Fixed on a capacitor's M16 stud under a 30 mm washer, this part carries the spring that pulls a blown fuse link apart, and stops its arm. From the spring's M8 anchor bolt, which has an 18 mm washer, the 2 mm wire runs forward along the centre line on the top face to a coil of 9 mm outer radius, whose axis lies 44 mm ahead and 7 mm below that face and which extends from 1 mm on one side of the line to 8 mm on the other; the arm leaves forward from the coil's top on that far side and must come to rest about 11° below the face. Armed, the arm is pulled with 9 N, square to its length, at a point 78 mm ahead and 104 mm below; it snaps back outdoors, and 30,000 are needed a year.

A single steel pressing can be both mounting and stop. S355 strip 2 thick and 30 wide, zinc plated, sees about 140 MPa beside the stud hole, where 9 N acts on a lever of 137 mm.

The stud hole is 17 and lies 42 behind the 8.4 anchor hole, which leaves 18 between the two washers for a spanner.

At the front the plate narrows to a tongue 13.5 wide, set to one side so that the wire passes it with 0.5 to spare. The tongue arches over the coil on an 18 inside radius, clears it by 0.5, and comes down to a rounded knee. The arm stops against that knee, a smooth bend of 5 radius rather than a cut edge that would nick the wire. The bends are open, so a progressive die can form them.

The part in CadQuery (millimetres):

```python
"""Terminal plate."""

import math

import cadquery as cq

PLATE_W, PLATE_T, PLATE_CORNER, PLATE_BACK, PLATE_FRONT = 30, 2, 10, 59, 30
STUD_HOLE, STUD_X = 17, -42  # lug M16, on the capacitor's stud, whose own clamp and nut take the end of the fuse link's flexible lead too
ANCHOR_HOLE = 8.4
TONGUE_W, TONGUE_ROOT, TONGUE_TIP = 13.5, 2, 5
ARCH_R, ARCH_ANGLE, ARCH_RISE, ARCH_FALL, KNEE_R = 18, 30, 4, 2, 3


def tongue_line(depth):
    """The tongue from the side, at a depth under its upper face: up, over the coil, down and out.

    Gives the first bend's start, then each bend's middle and end and the end of the straight after it.
    """
    x, z, heading = PLATE_FRONT + TONGUE_ROOT, -depth, 0
    points = [(x, z)]
    # a negative radius bends down
    for radius, angle, straight in ((KNEE_R, ARCH_ANGLE, ARCH_RISE), (-(ARCH_R + PLATE_T), -2 * ARCH_ANGLE, ARCH_FALL),
                                    (KNEE_R, ARCH_ANGLE, TONGUE_TIP)):
        r = radius + depth
        cx, cz = x - r * math.sin(heading), z + r * math.cos(heading)
        for _ in range(2):
            heading += math.radians(angle / 2)
            x, z = cx + r * math.sin(heading), cz - r * math.cos(heading)
            points.append((x, z))
        x, z = x + straight * math.cos(heading), z + straight * math.sin(heading)
        points.append((x, z))
    return points


plate = (
    cq.Workplane("XY", origin=(-PLATE_BACK, 0, -PLATE_T))
    .box(PLATE_BACK + PLATE_FRONT, PLATE_W, PLATE_T, centered=(False, True, False))
    .edges("|Z and <X")
    .fillet(PLATE_CORNER)
    .faces(">Z")
    .workplane(origin=(0, 0, 0))
    .hole(ANCHOR_HOLE)
    .pushPoints([(STUD_X, 0)])
    .hole(STUD_HOLE)
)

upper = tongue_line(0)
lower = tongue_line(PLATE_T)[::-1]
tongue = cq.Workplane("XZ", origin=(0, PLATE_W / 2, 0)).moveTo(PLATE_FRONT, 0).lineTo(*upper[0])
for middle, end, tip in zip(upper[1::3], upper[2::3], upper[3::3]):
    tongue = tongue.threePointArc(middle, end).lineTo(*tip)
tongue = tongue.lineTo(*lower[0])
for end, middle, start in zip(lower[1::3], lower[2::3], lower[3::3]):
    tongue = tongue.lineTo(*end).threePointArc(middle, start)
tongue = tongue.lineTo(PLATE_FRONT, -PLATE_T).close().extrude(TONGUE_W)

result = plate.union(tongue)
```
